Four of these per robot, 240 a year, tie the thin plastic skirt of a mobile base to its floor plate. Take as datum the point where the skirt's outside meets the level of the plate's top, with y inward and z up: the skirt is 2.5 mm thick, curves in plan to a radius of about 325 mm and leans inward by 0.037 mm per mm of height, the plate is 12 mm thick with a 4.5 mm hole at y = 24 that is reached only from below, and a rubber rim fills the level of the plate as far as y = 14 and may stand slightly proud. A kick or a careless lift may pull the skirt's foot outward with 100 N at one lug, and the skirt's outside must show no mark of it.

No mark outside means a bond to the skirt, and access from below means a screw up through the plate. I sinter the lug in PA12, unpainted, since nobody sees it.

Its back leans with the skirt and leaves 0.35 mm for glue in the middle; as it is flat and the skirt curved, 0.2 mm is left at its sides. It is about 20 mm wide and 30 mm high, so 100 N over some 570 mm² is a mean of 0.18 MPa. But the pull comes at the foot, 15.5 mm below the middle of the bond, which adds 100 × 15.5 / 2740 = 0.57 MPa: the lower edge sees about 0.75 MPa, and more where the thin skirt bends away. So the glue must be a tough one that resists peeling, on roughened faces, and not a brittle one. The foot reaches 32 mm inward and the top slopes down toward its end.

The block is hollow from below with 2 mm walls, round an 8 mm boss at y = 24. The boss has a 3 mm hole, 17 mm deep, for a 4.2 mm tapping screw; a 22 mm screw bites 10 mm beyond the plate. Over the rubber the sole is raised by 1 mm, so the lug sits on the plate alone. All walls have draft, so the same shape can be moulded later.

The model, in build123d:

```python
"""Skirt lug."""

import math
from collections import namedtuple
from build123d import *

PITCH = {2: 0.4, 2.5: 0.45, 3: 0.5, 4: 0.7, 5: 0.8, 6: 1, 8: 1.25, 10: 1.5, 16: 1.5}
CLEARANCE = {2: 2.4, 2.5: 2.9, 3: 3.4, 4: 4.5, 5: 5.5, 6: 6.6, 8: 9, 10: 11}
LEAD_IN = 0.3
BOND = 0.15  # glue line on plastics
DRAFT = 0.6
BASE_W, BASE_L, BASE_Y, BASE_N = 236, 256, 18, 4
FLOOR_Z = 22
RIM_T = 12
RIM_W = 14
FORMED_WALL = 2.5
SHEET_SINK = 1
SHELL = 2


def slope(degrees):
    return math.tan(math.radians(degrees))


def outline(corners):
    """A face through corners (x, y, radius); the radius may be left off."""
    points, edges, ends = [Vector(*c[:2]) for c in corners], [], []
    for k, corner in enumerate(corners):
        p, r = points[k], corner[2] if len(corner) > 2 else 0
        a, b = (points[k - 1] - p).normalized(), (points[(k + 1) % len(points)] - p).normalized()
        half = math.radians(a.get_angle(b)) / 2
        ends.append((p + a * (r / math.tan(half)), p + b * (r / math.tan(half))))
        if r:
            edges.append(Edge.make_three_point_arc(ends[-1][0], p + (a + b).normalized() * (r / math.sin(half) - r), ends[-1][1]))
    edges += [Edge.make_line(ends[k - 1][1], ends[k][0]) for k in range(len(ends)) if (ends[k - 1][1] - ends[k][0]).length > 1e-6]
    face = Face(Wire(edges))
    return face if face.normal_at().Z > 0 else -face


def drawn_in(corners, by):
    """The corners of an outline that lies so far inside this one."""
    points, out = [Vector(*c[:2]) for c in corners], []
    way = math.copysign(1, sum(points[k - 1].cross(p).Z for k, p in enumerate(points)))
    for k, (p, corner) in enumerate(zip(points, corners)):
        a, b = ((v - u).normalized().rotate(Axis.Z, 90 * way) for u, v in ((points[k - 1], p), (p, points[(k + 1) % len(points)])))
        q, r = p + (a + b) * (by / (1 + a.dot(b))), sum(corner[2:])
        out.append((q.X, q.Y, r and r - by * math.copysign(1, a.cross(b).Z * way)))
    return out


def tapered(corners, low, high, plane=Plane.XY, angle=DRAFT, true_at=None):
    """A prism with draft: it narrows from low to high, and has the corners' size at true_at, or else at low."""
    inset = lambda z: slope(angle) * (z - (low if true_at is None else true_at)) * math.copysign(1, high - low)
    return Solid.make_loft([plane.offset(z) * outline(drawn_in(corners, inset(z))).outer_wire() for z in (low, high)], ruled=True)


def boss(d, low, high, plane=Plane.XY, at=(0, 0), angle=DRAFT):
    """A round boss or hole with draft: d across at low, and wider toward high."""
    return Solid.make_cone(d / 2, d / 2 + slope(angle) * abs(high - low), abs(high - low), Plane(plane.from_local_coords((*at, low)), plane.x_dir, plane.z_dir * math.copysign(1, high - low)))


def frame(x, y, r=0):
    return [(x[0], y[0], r), (x[1], y[0], r), (x[1], y[1], r), (x[0], y[1], r)]


def prism(face, low, high, plane=Plane.XY):
    """A face of the XY plane, laid on plane and drawn out from low to high along its normal."""
    return Solid.extrude(plane.offset(low) * face, plane.z_dir * (high - low))


def turned(profile, plane=Plane.XY):
    """A solid of revolution about the plane's normal, through corners (radius, height)."""
    return plane * Solid.revolve(Plane.XZ * outline(profile), 360, Axis.Z)


def cutter(bore):
    r, deep = bore.d / 2, bore.depth
    if bore.kind == "sunk":
        head, r = 1.12 * bore.d, CLEARANCE[bore.d] / 2
        side = [(head, 0), (r, head - r), (r, deep)]
    elif bore.kind == "let-in":
        side = [(r + SHEET_SINK, 0), (r, SHEET_SINK), (r, deep)]
    elif bore.kind == "tapped" and bore.blind:
        core = r - PITCH[bore.d] / 2
        side = [(r, 0), (r, deep), (core, deep), (core, deep + 2.5 * PITCH[bore.d])]
    elif bore.kind in ("seat", "reamed"):
        side = [(r + LEAD_IN, 0), (r, LEAD_IN), (r, deep)]
    elif bore.kind == "pointed":
        side = [(r, 0), (r, deep), (r / 2, deep + 0.3 * r)]
    elif bore.kind == "run-out":
        side = [(r, 0), (r, deep), (r / 10, deep + r / 3)]
    else:
        side = [(r, 0), (r, deep)]
    return turned([(0, 0), *side, (0, side[-1][1])], Plane(bore.at, z_dir=bore.along))


def cut(*tools):
    add([t for tool in tools for t in tool.solids()], mode=Mode.SUBTRACT)


def drill(holes):
    for kind in (True, False):
        if some := [cutter(b) for b in holes if (b.kind == "seat") == kind]:
            cut(*some)


Moulding = namedtuple("Moulding", "outside beyond room ribs lips windows notches pockets", defaults=(None, (), (), (), (), ()))
FAR = 2000


def less(shape, *tools):
    for tool in tools:
        shape = Part(shape.solids()) - tool
    return shape


def common(shape, other):
    return Part((shape & other).solids())


SKIRT_RINGS = [(BASE_W, BASE_L, FLOOR_Z + RIM_T, BASE_Y, BASE_N, 0), (233.6, 253.6, 99, BASE_Y, BASE_N, 0), (233, 249, 113, 22, BASE_N, 0), (231, 246.3, 165, 22, BASE_N, 0),
               (228, 242.5, 220, 21, BASE_N, 0)]
SKIRT_LEAN = (SKIRT_RINGS[0][0] - SKIRT_RINGS[1][0]) / (SKIRT_RINGS[1][2] - SKIRT_RINGS[0][2])
LUG_REACH = 24


def skirt_lug_walls():
    """Bonded inside the skirt, whose outside is y = 0. It is hollow from below, round a boss for its screw."""
    lean, y, end = SKIRT_LEAN, FORMED_WALL + BOND + 0.2, LUG_REACH + 8
    side = [(end, -3), (y - 3 * lean, -3), (y + 30 * lean, 30), (y + 8, 30), (end - 0.3, 17)]
    body = lambda wall=0: common(prism(outline([(u, v if v > 0 else -3 - wall) for u, v, _ in drawn_in(side, wall)]), -11, 11, Plane.YZ), tapered(frame((wall - 10, 10 - wall), (-50, 50)), -6, 31))
    sole = prism(outline([(-FAR, 1), (RIM_W, 1), (RIM_W + 1, 0), (FAR, 0), (FAR, -FAR), (-FAR, -FAR)]), -FAR, FAR, Plane.YZ)  # clear of the bumper
    return Moulding(body(), sole, body(SHELL), [boss(8, -6, 31, at=(0, LUG_REACH))], notches=[boss(3, 17, -1, at=(0, LUG_REACH))])


m = skirt_lug_walls()
holes = ()

with BuildPart() as part:
    add(m.outside)
    if m.room:
        cut(less(m.room, *m.ribs))
    cut(m.beyond)
    for lip in m.lips:
        add(lip)
    for opening in (*m.windows, *m.notches, *(pocket for pocket, _ in m.pockets)):
        cut(opening)
    drill(holes)

result = part.part
```
